This is the tilting block of a robot wrist, 200 a year. Origin: where the tilt axis z and the tool axis x cross.

- It tilts ±130° in a fork with inner faces at z = ±40.5 and its root at x = -86.
- Drive side: reducer output face at z = -27, 46 mm across, eight M4 threads on 28 mm, clocking pin 3 mm at radius 19. The reducer's fixed case, 62 mm across, reaches to z = -32; a 62 × 70 × 5 seal runs on it.
- Other side: a pivot with a 38 mm spigot, 15.5 long, shoulder at z = 38, four M3 screws on 44 mm.
- Front: a second reducer, flange 77 mm across at x = 46, pilot 56 × 2, six M3 screws on 70 mm.
- Inside: two mitre gears, 27.4 mm across, on z and x. The one on x runs in a 32 × 7 bearing at x = 21 to 28.

Peak tilt torque is 66 N m. The gears need grease in and out, and the joint a 4 mm zeroing hole on +y. At zero tilt it lies beside the fork's own, which is at x = 0, z = 45, and a two-pin gauge drops into both.

Accurate bores on two crossing axes decide the process: at 200 a year the block is milled from solid 6061 in three set-ups, with no pattern to pay for. It is cut from five sides, so one set-up turns it about z on an indexing table, for the front and both grease ports.

It is 76 mm wide, which leaves 2.5 mm to each cheek of the fork. The back is rounded to 39 mm radius about the tilt axis, far inside the fork's root. That radius also leaves 4 mm of wall round the 70 mm seal seat.

The 38 mm bore for the pivot runs on to z = -19. It makes room for both mitre gears where they mesh, and through it the eight M4 screws are driven into the reducer's output. An 8 mm web remains under their heads to carry the tilt torque.

The clocking pin is pressed into this block and only slides into the reducer, so no pressing force reaches the reducer's bearing.

Opposite M10 ports let grease in and out. The block is tumbled and painted.

The part in CadQuery (millimetres):

```python
"""Tilt housing."""

import math
import cadquery as cq

CLEARANCE = 4.5  # M4
PITCH = 0.5  # M3
LEAD = 0.5
RING_SEAT = 0.01
SHAFT_SEAT = 32 - RING_SEAT  # 6804
FORK_Z = 50
TILT_R, TILT_Z, TILT_SHOULDER, TILT_END, TILT_D = 39, 38, 39, 46, 77
BEND_FRONT, BEND_OUTPUT = 62, (46, 23)  # across; across, to z
BEND_SEAL, MITRE_BEARING_X = (BEND_FRONT, 70, 5), 21  # the lip runs on the reducer's ground case; a 6804 carries the twist mitre gear
TWIST_PILOT = 56
SLEEVE_D = 38
BEND_OUT, BEND_GRIP = BEND_OUTPUT[1] - FORK_Z, 8


def bore(z0, z1, d):
    """A round seat from its mouth at z0 to its floor at z1."""
    r, lead = d / 2, math.copysign(LEAD, z1 - z0)
    return (
        cq.Workplane("XZ")
        .polyline([(0, z0), (r + LEAD, z0), (r, z0 + lead), (r, z1), (0, z1)])
        .close()
        .revolve(360, (0, 0, 0), (0, 1, 0))
    )


def bore_along(x0, x1, d):
    """The same seat, along x."""
    return bore(x0, x1, d).rotate((0, 0, 0), (0, 1, 0), 90)


# body, round at the back, with the twist reducer's flange seat in front
body = (
    cq.Workplane("XY")
    .moveTo(0, -TILT_R)
    .lineTo(TILT_SHOULDER, -TILT_R)
    .lineTo(TILT_SHOULDER, TILT_R)
    .lineTo(0, TILT_R)
    .threePointArc((-TILT_R, 0), (0, -TILT_R))
    .close()
    .extrude(TILT_Z, both=True)
)
flange = (
    cq.Workplane("YZ", origin=(TILT_SHOULDER, 0, 0))
    .circle(TILT_D / 2)
    .extrude(TILT_END - TILT_SHOULDER)
    .intersect(cq.Workplane("XY").box(200, 200, 2 * TILT_Z))
)
body = body.union(flange)

# seats
seats = [
    bore(TILT_Z, BEND_OUT + BEND_GRIP, SLEEVE_D),  # sleeve
    bore(-TILT_Z, BEND_SEAL[2] - TILT_Z, BEND_SEAL[1]),  # seal
    bore(BEND_SEAL[2] - TILT_Z, BEND_OUT - 4, BEND_FRONT + 2),  # relief
    bore(BEND_OUT - 4, BEND_OUT, BEND_OUTPUT[0]),  # pilot
    bore_along(TILT_END, TILT_END - 2.5, TWIST_PILOT),  # flange
    bore_along(TILT_END - 2.5, MITRE_BEARING_X + 8, 32 + 2),  # hub
    bore_along(MITRE_BEARING_X + 8, MITRE_BEARING_X, SHAFT_SEAT),  # bearing
    bore_along(MITRE_BEARING_X, 8, 29),  # gear
]
for seat in seats:
    body = body.cut(seat)

# bend reducer's output screws
body = (
    body.copyWorkplane(cq.Workplane("XY", origin=(0, 0, BEND_OUT + BEND_GRIP)))
    .polarArray(28 / 2, 0, 360, 8)
    .hole(CLEARANCE, BEND_GRIP + 1)
)

# A blind thread or reamed hole is drilled deeper than it is finished.
# trunnion threads
body = (
    body.copyWorkplane(cq.Workplane("XY", origin=(0, 0, TILT_Z)))
    .polarArray(44 / 2, 45, 360, 4)
    .cboreHole(3 - PITCH, 3, 8, 8 + 3 * PITCH)
)

# twist reducer's threads
body = (
    body.copyWorkplane(cq.Workplane("YZ", origin=(TILT_END, 0, 0)))
    .polarArray(70 / 2, 0, 360, 6)
    .cboreHole(3 - PITCH, 3, 10, 10 + 3 * PITCH)
)

# dowel, pressed in from below
angle = math.radians(180 / 8)
dowel_at = (19 * math.cos(angle), 19 * math.sin(angle), BEND_OUT)
body = (
    body.copyWorkplane(cq.Workplane(cq.Plane(origin=dowel_at, xDir=(1, 0, 0), normal=(0, 0, -1))))
    .pushPoints([(0, 0)])
    .cboreHole(3 - 0.2, 3, 4, 4 + 1)
)

# radial mastering hole
body = (
    body.copyWorkplane(cq.Workplane("ZX", origin=(0, TILT_R, 25)))
    .pushPoints([(0, 0)])
    .hole(4, 6)
)

# ports for the grease plugs, on both sides
body = (
    body.copyWorkplane(cq.Workplane("ZX", origin=(0, TILT_R, 0)))
    .pushPoints([(0, 0)])
    .hole(10)
)

result = body
```
